- Closes a mini servo's gear train, guides its output shaft and mounts it.
- Datum: case centre at the upper seam, where the case below measures 28.5 x 12.6 mm, with 0.45 x 0.5 mm lips except at +x.
- Output at x = 8.25: wheel 10.08 mm across, top at 7.4; journal 6.1 mm, up to 10.1; 38 N radial.
- Stop lug on that wheel: radius 3.95 to 5.0, 1.3 high, bevelled outside, 45° wide, pointing to +x at mid-travel. Stop it 100° each way; 51 N.
- Gear pins: 1.2 mm at x = 1.725, top at 8.7, gear below 7.4; 1.0 mm at x = −4.5, top at 6.75, gear below 3.55. Their wheels: 10.08 mm across up to 3.2, and 10.25 mm across up to 0.7.
- Four 1.4 mm tapping screws at (±12.65, ±4.7), tips at 4.3.
- Grommets for 4.4 mm holes, 35.6 mm apart, pushed in from the ends; mounting face at 0.4.
- At most 43 mm long. A label of 8 x 10 mm needs a level face.
- Dust, changing humidity. 100,000 a year.

The roof fixes the upper ends of all three gear axes, so it needs a stiff plastic that humidity hardly moves: injection-moulded PBT-GF30.

The journal runs in a 6.16 mm bore, 2.5 mm long. At 38 N it bears about 3 MPa, so the plastic itself is the bearing. The stop lug runs in a groove round the collar, between two ribs. The groove is bevelled like the lug, which leaves about 1 mm of roof above its outer edge.

Bosses hold the pins with a nominal 0.01 mm of play. Ground core pins in a single-cavity mould hold the sockets and the bore to ±0.015 mm, so a socket can also come out slightly tight on its pin. The 1.0 mm pin enters first, so its socket has the larger lead-in.

Walls are 1.0 mm, but 0.74 mm at the end beside the output wheel, which needs the room. The seam's rebate is left out there. The roof thins to about 0.7 mm between the groove and the foot of the shaft's boss, and to 0.45 mm over the 1.2 mm pin's socket.

The ears are 1.9 mm thick and span 39.1 mm. Their holes open through 3.9 mm mouths that keep the grommets in. The label gets a raised, level plateau on the sloping end of the roof.

The part in build123d (millimetres):

```python
"""Top case. z = 0 is the servo's floor; the brief's datum, the upper seam, lies at z = 18.9."""

import math
from build123d import *

case_l, case_w, corner_r = 28.5, 12.6, 0.8  # at the upper seam
wall = 1.0
inner_r = 0.3
draft = 0.5
seam_z = 18.9
lip_w, lip_h, lip_play, lip_short = 0.45, 0.5, 0.05, 2.7  # stepped lips in the seam, ending short of the screws
lead_in = 0.15
shoulder_z, shoulder_edge = 27.7, 0.2
slope_x, slope_angle, slope_blend = -3.2, 13, 3
pad_x, pad_z, pad_inset, pad_edge = -0.9, 28.2, 0.45, 0.25
plateau_z, plateau_edge, plateau_r = 28.0, 0.35, 0.6
plateau_foot_z = 25.0
plateau_foot = (-13.3, -1.7, 11.7)  # from x, to x, width
plateau_top = (-11.5, -2.1, 11.3)
boss_d, boss_z, boss_edge = 9.7, 28.9, 0.4
foot_blend = 0.2  # round the boss, the pad and the plateau
ear_span, ear_w, ear_z, ear_t, ear_r, ear_edge = 39.1, 12.2, 19.3, 1.9, 0.6, 0.2
ear_pitch, ear_hole_d, ear_mouth, ear_blend = 35.6, 4.4, 3.9, 0.3
ceiling_z = shoulder_z - wall
pin_boss_d, rib_t, rib_z = 2.8, 0.8, 24.2
screw_x = 12.65
screw_y = 4.7
pilot_d = 1.1
post_r = 1.65
pilot_ends = {-1: 24.4, 1: 26.8}  # height of the pilot holes' ends at each end of the case
screw_places = [(i * screw_x, j * screw_y) for i in (-1, 1) for j in (-1, 1)]
stages = [(0.2, 9, 50, 0.45, -0.55, 20), (0.25, 10, 39, 0.4, 0, 20), (0.3, 9, 32, 0.45, -0.2, 20), (0.45, 8, 21, 0.3, -0.3, 25)]
pinion_topping = 0.05
centres = [m * ((pinion + wheel) / 2 + pinion_shift + wheel_shift) for m, pinion, wheel, pinion_shift, wheel_shift, _ in stages]
output_x = case_l / 2 - 6.0
middle_x = output_x - centres[3]
end_x = middle_x - centres[2]
wheel_z = [15.95, 18.3, 19.9, 22.4]  # underside of each wheel
wheel_t = [0.9, 1.3, 2.2, 3.9]  # face widths
end_play, head_play, tip_room = 0.05, 0.1, 0.15  # under a gear, over it and round its tips
middle_pin_d, middle_pin_z, middle_pin_l = 1.2, 15.6, 12
end_pin_d, end_pin_z, end_pin_l = 1.0, 17.65, 8
pin_room = (0.15, 0.35)  # over the middle and the end pin
socket_mouth, guide_mouth = 0.1, 0.3  # lead-ins of the sockets; the end pin enters before the middle pin and guides the case
socket_play = 0.01
second_top_z = 22.45
journal_d, journal_play, journal_mouth = 6.1, 0.06, 0.25
output_top_z = wheel_z[3] + wheel_t[3]
collar_d = 7.6  # the top case's bearing collar
stop_angle = 100
stop_rib_angle = 15
lug_r, lug_top_r, lug_rim, lug_h, lug_angle = 5.0, 4.2, 0.65, 1.3, 45
ON_BASE = (Align.CENTER, Align.CENTER, Align.MIN)


def level(z):
    return Plane.XY.offset(z)


def spread(z):
    """How far the drafted walls stand out at height z, against the upper seam."""
    return (seam_z - z) * math.tan(math.radians(draft))


def outline(z, inset=0.0):
    """The case's outline at height z."""
    grow = spread(z) - inset
    with BuildSketch(level(z)) as sketch:
        RectangleRounded(case_l + 2 * grow, case_w + 2 * grow, max(corner_r + grow, 0.3))
    return sketch.sketch


def panel(z, x0, x1, width, radius):
    """A rounded rectangle from x0 to x1 at height z."""
    with BuildSketch(level(z)) as sketch:
        with Locations(((x0 + x1) / 2, 0)):
            RectangleRounded(x1 - x0, width, radius)
    return sketch.sketch


def ear_outline(z, inset=0.0):
    """Both ears: flush with the side walls at their roots, a little narrower at their tips."""
    half = [(case_l / 2 - corner_r, case_w / 2 + spread(ear_z) - 0.02 - inset), (ear_span / 2, ear_w / 2 - inset)]
    end = [(x, -y) for x, y in half] + half[::-1]
    with BuildSketch(level(z)) as sketch:
        Polygon(*end, *[(-x, -y) for x, y in end], align=None)
        fillet([v for v in sketch.vertices() if abs(v.X) > case_l / 2], ear_r)
    return sketch.sketch


def corners(radius):
    """The four corners that reach so far inward from the screws."""
    reach = 4.0
    with BuildSketch() as sketch:
        with Locations(*[(x + math.copysign(reach - radius, x), y + math.copysign(reach - radius, y)) for x, y in screw_places]):
            RectangleRounded(2 * reach, 2 * reach, radius)
    return sketch.sketch


def room(z, depth, post, thick=wall):
    """The inside of the case between its corner posts, so deep from its open face at height z."""
    grow = spread(z) - thick
    posts = corners(post)
    with BuildPart() as part:
        with BuildSketch(level(z)):
            Rectangle(case_l + 2 * grow, case_w + 2 * grow)
            add(posts, mode=Mode.SUBTRACT)
        extrude(amount=depth, taper=draft)
        upright = [e for e in part.edges() if e.bounding_box().size.Z > abs(depth) / 2]
        fillet([e for e in upright if abs(e.center().X) > screw_x + inner_r or abs(e.center().Y) > screw_y + inner_r], inner_r)
    return part.part


def lips(z, thick, play=0.0):
    """The lips of a seam, on the inner half of each wall but the one at +x; with play, the rebates that take them."""
    x, y = case_l / 2 + spread(z) - thick, case_w / 2 + spread(z) - thick
    inward = 2 * play
    with BuildSketch(level(z)) as sketch:
        with Locations(*[(0, j * (y + (lip_w + play - inward) / 2)) for j in (-1, 1)]):
            Rectangle(2 * (screw_x - lip_short + play), lip_w + play + inward)
        with Locations((-x - (lip_w + play - inward) / 2, 0)):
            Rectangle(lip_w + play + inward, 2 * (screw_y - lip_short + play))
    return sketch.sketch


def slope(below=0.0):
    """The plane of the sloping shoulder."""
    lean = math.radians(slope_angle)
    return Plane((slope_x, 0, shoulder_z - below), z_dir=(-math.sin(lean), 0, math.cos(lean)))


def sector(z, radius, angle, x=0.0):
    """A sector about (x, 0) that opens toward +x."""
    with BuildSketch(level(z)) as sketch:
        with BuildLine():
            arc = CenterArc((x, 0), radius, -angle / 2, angle)
            Polyline(arc @ 1, (x, 0), arc @ 0)
        make_face()
    return sketch.sketch


def tip_radius(stage, pinion=False):
    m, z_pinion, z_wheel, pinion_shift, wheel_shift, _ = stages[stage]
    return m * (z_pinion / 2 + 1 + pinion_shift - pinion_topping if pinion else z_wheel / 2 + 1 + wheel_shift)


def lug(z, angle, room=0.0):
    """The stop lug on the output gear, about +x, outside the bearing collar; with room and a wider angle, the groove that it runs in."""
    inner_r, outer_r = collar_d / 2 + tip_room - room, lug_r + room
    over = z + room + end_play if room else z
    with BuildPart() as part:
        with BuildSketch(Plane.XZ.rotated((0, 0, -angle / 2))):
            Polygon((inner_r, z), (outer_r, z), (outer_r, over + lug_rim), (lug_top_r + room, over + lug_h), (inner_r, over + lug_h), align=None)
        revolve(axis=Axis.Z, revolution_arc=angle)
    return part.part


def rims(part, diameter, *heights):
    """The round edges of that diameter at those heights."""
    rounds = part.edges().filter_by(GeomType.CIRCLE)
    return [e for e in rounds if abs(2 * e.radius - diameter) < 0.012 and any(abs(e.arc_center.Z - z) < 1e-3 for z in heights)]


with BuildPart() as pad:
    grow = spread(shoulder_z) - pad_inset
    extrude(panel(ceiling_z, pad_x, case_l / 2 + grow, case_w + 2 * grow, corner_r - pad_inset), pad_z - ceiling_z, taper=draft)
    fillet(pad.edges().group_by(Axis.Z)[-1], pad_edge)
    with Locations((output_x, 0, pad_z)):
        Cylinder(boss_d / 2, boss_z - pad_z, align=ON_BASE)
    fillet(rims(pad, boss_d, boss_z), boss_edge)
    fillet(rims(pad, boss_d, pad_z), foot_blend)
with BuildPart() as plateau:
    loft([panel(plateau_foot_z, *plateau_foot, plateau_r), panel(plateau_z, *plateau_top, plateau_r)], ruled=True)
    fillet(plateau.edges().group_by(Axis.Z)[-1], plateau_edge)
with BuildPart() as ears:
    extrude(ear_outline(ear_z), ear_t, taper=draft)
    with BuildSketch(level(ear_z)):
        with GridLocations(ear_pitch, 0, 2, 1):
            Circle(ear_hole_d / 2)
        with GridLocations(ear_span, 0, 2, 1):
            Rectangle(ear_span - ear_pitch, ear_mouth)
    extrude(amount=ear_t, mode=Mode.SUBTRACT)
    fillet([e for e in ears.edges().filter_by(lambda e: e.bounding_box().size.Z > ear_t / 2) if abs(abs(e.center().Y) - ear_mouth / 2) < 0.01], ear_blend)
    fillet(ears.edges().group_by(Axis.Z)[-1], ear_edge)
with BuildPart() as ear_roots:
    top = ear_z + ear_t
    extrude(outline(top - 1, -2 * ear_blend), 1)
    extrude(outline(top), 2 * ear_blend, taper=draft)
    fillet([e for e in ear_roots.edges().filter_by_position(Axis.Z, top - 0.01, top + 0.01) if abs(e.center().X) < case_l / 2 and abs(e.center().Y) < case_w / 2], ear_blend)
    loft([ear_outline(top - ear_blend), ear_outline(top + ear_blend, 2.5 * ear_blend)], ruled=True, mode=Mode.INTERSECT)
with BuildPart() as gear_room:
    add(room(seam_z, ceiling_z - seam_z, post_r))
    split(bisect_by=slope(wall), keep=Keep.BOTTOM)
    loft([panel(z - wall, x0 + wall + 0.4, x1 - wall, w - 2 * wall, plateau_r) for z, (x0, x1, w) in ((plateau_foot_z, plateau_foot), (plateau_z, plateau_top))], ruled=True)
    add(room(seam_z, plateau_z - seam_z, post_r), mode=Mode.INTERSECT)
    with BuildSketch(level(seam_z)):
        with Locations((output_x, 0)):
            Circle(tip_radius(3) + tip_room + spread(seam_z) - spread(ceiling_z))
    extrude(amount=ceiling_z - seam_z, taper=draft)
    # Boss and cross rib for the end pin
    with BuildSketch(level(plateau_z)):
        with Locations((end_x, 0)):
            Circle(pin_boss_d / 2 + 0.05)
    extrude(amount=second_top_z + head_play - plateau_z, taper=draft, mode=Mode.SUBTRACT)
    with BuildSketch(level(plateau_z)):
        with Locations((end_x, 0)):
            Rectangle(rib_t + 0.1, case_w)
    extrude(amount=rib_z - plateau_z, taper=draft, mode=Mode.SUBTRACT)
    # Boss for the middle pin, the output's bearing collar, and the two stop ribs beside it
    for x, d in ((middle_x, pin_boss_d), (output_x, collar_d)):
        with Locations((x, 0, output_top_z + head_play)):
            Cylinder(d / 2, wall, align=ON_BASE, mode=Mode.SUBTRACT)
    swing = 2 * stop_angle + lug_angle
    with BuildSketch(level(output_top_z + 2 * head_play)):
        add(sector(0, lug_r + wall / 2, swing + 2 * stop_rib_angle, output_x))
        add(sector(0, lug_r + wall, swing, output_x), mode=Mode.SUBTRACT)
    extrude(amount=wall, dir=(0, 0, 1), mode=Mode.SUBTRACT)

with BuildPart() as case:
    extrude(outline(seam_z), shoulder_z - seam_z, taper=draft)
    split(bisect_by=slope(), keep=Keep.BOTTOM)
    fillet(case.edges().filter_by(Axis.Y).group_by(Axis.Z)[-1].sort_by(Axis.X)[0], slope_blend)
    fillet([e for e in case.edges() if e.bounding_box().min.Z > ear_z and e.bounding_box().size.Y < case_w - corner_r], shoulder_edge)
    for step in (plateau, pad):
        add(step.part)
        fillet(case.edges(Select.NEW), foot_blend)
    add([ears.part, ear_roots.part])
    add(gear_room.part, mode=Mode.SUBTRACT)
    extrude(lips(seam_z, wall, lip_play), lip_h + lip_play, mode=Mode.SUBTRACT)
    # Output bearing, whole all round; outside it the lug's groove, and a second one that cores out the roof behind the stop ribs
    with Locations((output_x, 0, output_top_z)):
        Cylinder((journal_d + journal_play) / 2, boss_z - output_top_z, align=ON_BASE, mode=Mode.SUBTRACT)
    chamfer(rims(case, journal_d + journal_play, output_top_z + head_play), journal_mouth)
    for turn, angle in ((0, swing), (180, 360 - swing - 2 * stop_rib_angle)):
        with Locations(Location((output_x, 0), turn)):
            add(lug(output_top_z, angle, tip_room), mode=Mode.SUBTRACT)
    # Pin sockets and pilot holes
    for x, d, mouth_z, mouth, end_z in ((middle_x, middle_pin_d, output_top_z + head_play, socket_mouth, middle_pin_z + middle_pin_l + pin_room[0]),
                                        (end_x, end_pin_d, second_top_z + head_play, guide_mouth, end_pin_z + end_pin_l + pin_room[1])):
        with Locations((x, 0, mouth_z)):
            Cylinder((d + socket_play) / 2, end_z - mouth_z, align=ON_BASE, mode=Mode.SUBTRACT)
        chamfer(rims(case, d + socket_play, mouth_z), mouth)
    for x, y in screw_places:
        with Locations((x, y, seam_z)):
            Cylinder(pilot_d / 2, pilot_ends[1 if x > 0 else -1] - seam_z, align=ON_BASE, mode=Mode.SUBTRACT)
    chamfer(rims(case, pilot_d, seam_z), lead_in)

result = case.part
```
